A small gear motor raises a sewer crawler's camera through this worm, and with the power off the worm alone must keep the camera up. It meshes with a right-hand bronze wheel of module 1.25 and 28 teeth, 25.06 mm between axes, which can push along the worm with 1.6 kN. From the wheel's centre, two 10 × 19 × 5 angular contact bearings begin 20 to each side; the motor's 6 mm shaft, with two flats 4 apart, reaches in from the front to 27 from the centre, and its mount ends at 34. It runs greased and dry at 28 rpm; 200 a year, from a shop that can't grind threads.

Holding without a brake calls for a small lead angle. One start of module 1.25 on a 15 mm pitch diameter gives asin(1.25 / 15) = 4.8°, below the friction angle I expect for greased bronze on steel. Vibration may loosen that hold, so it must be tested.

The thread is 22 mm long and 17.5 across. It is cut to size in soft 16MnCr5, then case-hardened and lapped with its wheel, as we can't grind it. Only the 10 mm journals are ground. Cut off square, the thread would thin to a knife edge at both ends, which would harden right through and could chip into the mesh: where it is only 0.5 mm thick at its root, it would still stand 1.4 high. So each end has a bevel 2 mm long from the crest down to the neck, turned before hardening, under which the same spot stands only 0.4 high; 18 mm of thread keeps its full height.

Necks of 11.5 mm lie just under the thread's 11.9 root, so the tool runs out freely. Their ends are the shoulders, 40 apart, that pass the 1.6 kN to the bearings.

The motor drives through a slot 4.05 wide and 7 deep in the front end. The flats can slide in it, and 0.5 mm stays free at its floor, so no thrust reaches the motor.

The part in build123d (millimetres):

```python
"""Lift worm. z points forward from the wheel's centre. The slot in its end takes the two flats of the motor's shaft."""

from math import asin, cos, degrees, pi, radians, tan
from build123d import *

CUT = Mode.SUBTRACT
DOWN = (Align.CENTER, Align.CENTER, Align.MAX)
BEARING = {"6002": (15, 32, 9), "6703": (17, 23, 4), "6800": (10, 19, 5), "6801": (12, 21, 5), "6802": (15, 24, 5), "6803": (17, 26, 5), "6900": (10, 22, 6)}
LEAD_IN = 0.4
PLAY = 0.05
PRESSURE_ANGLE = 20
SHAFT_AT = (63, 32.5)
LIFT_M = 1.25
LIFT_WORM_D = 15
LIFT_WORM_L = 22
LIFT_WORM_BEVEL = 2  # down to the neck at both ends, so that the thread runs out blunt
WORM_SPAN = 40
WORM_NECK = 11.5
WORM_JOURNAL = 10
LIFT_MOTOR_Y = 23
MOUNT_T = 6
LIFT_TANG = 4
LIFT_TANG_L = 7


def lead_angle(module, worm_d):
    return degrees(asin(module / worm_d))


def worm_lead(module, worm_d):
    return pi * module / cos(radians(lead_angle(module, worm_d)))


def outline(points, plane=Plane.XY, radius=0):
    with BuildSketch(plane) as sketch:
        with BuildLine():
            Polyline(*points, close=True)
        make_face()
        if radius:
            fillet(sketch.vertices(), radius)
    return sketch.sketch


def turn(*profile, mode=Mode.ADD):
    """Revolves a profile of (diameter, z) about z."""
    revolve(outline([(d / 2, z) for d, z in profile], Plane.XZ), Axis.Z, mode=mode)


def worm_thread(module, worm_d, length):
    """One right-hand start; the groove crosses +x at z = 0."""
    lead, root, tip = worm_lead(module, worm_d), worm_d / 2 - 1.25 * module, worm_d / 2 + 1.1 * module
    half = lambda r: lead / 4 + (r - worm_d / 2) * tan(radians(PRESSURE_ANGLE))
    section = outline([(root, -half(root)), (tip, -half(tip)), (tip, half(tip)), (root, half(root))], Plane.XZ).faces()[0]
    one_turn = Solid.sweep(section, Edge.make_helix(lead, lead, worm_d / 2), is_frenet=True)
    turns = int(length / 2 / lead + 1.5)
    for k in range(-turns, turns):
        add(one_turn.moved(Pos(0, 0, k * lead)), mode=CUT)


WORM_END = SHAFT_AT[0] - LIFT_MOTOR_Y - MOUNT_T - 0.5

# The flanks are cut to size before hardening and lapped with the wheel, for want of a thread grinder
tip, a, b, d, c = LIFT_WORM_D + 2 * LIFT_M, LIFT_WORM_L / 2, WORM_SPAN / 2, WORM_JOURNAL, LEAD_IN
rear, crest = -b - BEARING["6800"][2], a - LIFT_WORM_BEVEL
with BuildPart() as worm:
    turn((0, rear), (d - 2 * c, rear), (d, rear + c), (d, -b), (WORM_NECK, -b), (WORM_NECK, -a), (tip, -crest), (tip, crest), (WORM_NECK, a), (WORM_NECK, b), (d, b), (d, WORM_END - c), (d - 2 * c, WORM_END), (0, WORM_END))
    worm_thread(LIFT_M, LIFT_WORM_D, LIFT_WORM_L)
    with Locations((0, 0, WORM_END)):
        Box(LIFT_TANG + PLAY, d, LIFT_TANG_L, align=DOWN, mode=CUT)

result = worm.part
```
